A servo motor reads its angle from a small magnet at the rear of the shaft. This part holds that magnet. Distances run rearward from the shaft's tail end.

- Tail: 8 mm across; its last 7 mm are free for the part.
- Magnet: disc 6 × 2 mm, magnetised across its diameter, glued in.
- The face of the sensor chip is 3.5 mm behind the tail end; the magnet should stop 1 mm short of it.
- The rear shield's back face is 6 mm in front of the tail end. Fixing happens from the side, behind that face, before the sensor is fitted.
- Room: 20 mm across.
- Up to 5,000 rpm both ways with fast reversals, at about 100 °C. It must not slip, nor disturb the magnet's field.
- It must come off again for service. Yearly number: 30,000.

Steel round the magnet would draw its field away from the sensor, so the hub is brass. C360 also turns and taps quickly.

It is 14 mm across and 9.5 mm long. From the front, an 8 mm bore takes 7 mm of the tail; from the back, a 6.06 mm pocket takes the 2 mm magnet flush. The 0.5 mm web between them is the stop for both. The magnet's face thus lies 2.5 mm behind the tail end, 1 mm from the chip, with nothing to set. A 5 mm hole through the web joins the two bores.

Two M3 holes at 90° take set screws, which press the tail against the opposite wall and come loose again for service. They lie 4 mm from the front face, which puts them 3 mm behind the shield, within reach of a key. The 3 mm wall just takes a 3 mm long screw.

The part in CadQuery (millimetres):

```python
"""Encoder hub. z = 0 is its front face, 7 mm in front of the shaft's tail end; rearward is -z."""

import cadquery as cq

CHAMFER = 0.5
TAIL_D = 8
ENCODER_HUB_D, ENCODER_HUB_L, TAIL_IN_HUB, SET_SCREW_AT, HUB_WEB_HOLE = 14, 9.5, 7, 4, 5
TARGET_D = 6
TARGET_T = 2


def hub_tail_bore():
    return [(TAIL_D / 2 + 0.3, 0), (TAIL_D / 2, -0.3), (TAIL_D / 2, -TAIL_IN_HUB), (HUB_WEB_HOLE / 2, -TAIL_IN_HUB)]


def hub_magnet_bore():
    r = TARGET_D / 2 + 0.03
    return [(r + 0.3, -ENCODER_HUB_L), (r, 0.3 - ENCODER_HUB_L), (r, TARGET_T - ENCODER_HUB_L), (HUB_WEB_HOLE / 2, TARGET_T - ENCODER_HUB_L)]


r = ENCODER_HUB_D / 2
hub = (
    cq.Workplane("XZ")
    .polyline([*hub_tail_bore(), *hub_magnet_bore()[::-1], (r - CHAMFER, -ENCODER_HUB_L), (r, CHAMFER - ENCODER_HUB_L), (r, -CHAMFER), (r - CHAMFER, 0)])
    .close()
    .revolve(360, (0, 0, 0), (0, 1, 0))
)
set_screw = cq.Workplane("YZ", origin=(0, 0, -SET_SCREW_AT)).circle(3 / 2).extrude(r + 1)  # M3

result = hub.cut(set_screw).cut(set_screw.rotate((0, 0, 0), (0, 0, 1), 90))
```
